Ten a year, one per simulator. A 22 mm cable bundle plugs into the lid of the drive box and then hangs in a free loop to the moving car. Something must hold the loop's fixed end above the lid.

Datum: the connector's axis on the lid's upper face; y points to the near edge of the lid, which is 48 mm away.

The connector's flange is 52 mm across, and its plug must be reachable by hand. The bundle is held in an M40 gland whose axis lies at x 0, z 410. The gland's seat is at y −105 and faces −y, and its locknut goes on behind. The lid has four holes for M6 at x ±47, y −65 and y 10.

Allow for a tug of 100 N on the gland in any direction. Indoors, in view.

One strip of sheet bent once gives both a foot and an upright, so that is all I use: S235, 5 mm thick and 120 mm wide, laser-cut and powder-coated.

The foot runs back past the connector almost to the lid's edge, which spreads the four screws 75 mm apart. A 60 mm window lets the connector's 52 mm flange sit on the lid itself and leaves 30 mm of steel on each side.

The upright carries the gland in a 40.2 mm hole and ends 45 mm above it, enough for the locknut. A 100 N tug at 400 mm above the bend gives 100 × 400 / (120 × 5² / 6) = 80 MPa there. The gland moves about 8 mm under that, plus what the lid gives, which a cable doesn't mind.

CAD program (CadQuery, mm):

```python
"""Cable mast. The brief's datum, the connector's axis on the lid's upper face, lies here at (0, 415, 450); the axes point the same way."""

import cadquery as cq

CLEAR = {3: 3.4, 4: 4.5, 5: 5.5, 6: 6.6, 8: 9, 10: 11, 12: 13.5, 16: 17.5, 20: 22}  # ISO 273 medium

BOX_H = 448
BOX_T = 2
BUNDLE_AT = (0, 415)
GLAND_HOLE = 40.2
LID_FACE, MAST_W, MAST_T, MAST_BEND, MAST_Y, MAST_Z, MAST_HEAD, MAST_FOOT, MAST_WINDOW = BOX_H + BOX_T, 120, 5, 5, 310, 860, 45, 135, 60
MAST_KNEE, MAST_SCREWS = MAST_T + MAST_BEND, [(x, y) for y in (350, 425) for x in (47, -47)]
MAST_TOE, MAST_TOP = MAST_Y + MAST_KNEE + MAST_FOOT, MAST_Z + MAST_HEAD

# Bent sheet: foot on the lid, knee, upright
mast = (
    cq.Workplane("YZ")
    .moveTo(MAST_TOE, LID_FACE)
    .lineTo(MAST_Y + MAST_KNEE, LID_FACE)
    .tangentArcPoint((MAST_Y, LID_FACE + MAST_KNEE), relative=False)
    .lineTo(MAST_Y, MAST_TOP)
    .lineTo(MAST_Y + MAST_T, MAST_TOP)
    .lineTo(MAST_Y + MAST_T, LID_FACE + MAST_KNEE)
    .tangentArcPoint((MAST_Y + MAST_KNEE, LID_FACE + MAST_T), relative=False)
    .lineTo(MAST_TOE, LID_FACE + MAST_T)
    .close()
    .extrude(MAST_W / 2, both=True)
)

# Screw holes and cable window in the foot
foot = cq.Workplane("XY", origin=(0, 0, LID_FACE))
for spots, d in ((MAST_SCREWS, CLEAR[6]), ([BUNDLE_AT], MAST_WINDOW)):
    mast = mast.cut(foot.pushPoints(spots).circle(d / 2).extrude(MAST_T, combine=False))

# Gland hole in the upright
mast = mast.cut(
    cq.Workplane("XZ", origin=(0, MAST_Y, MAST_Z)).circle(GLAND_HOLE / 2).extrude(-MAST_T)
)

result = mast
```
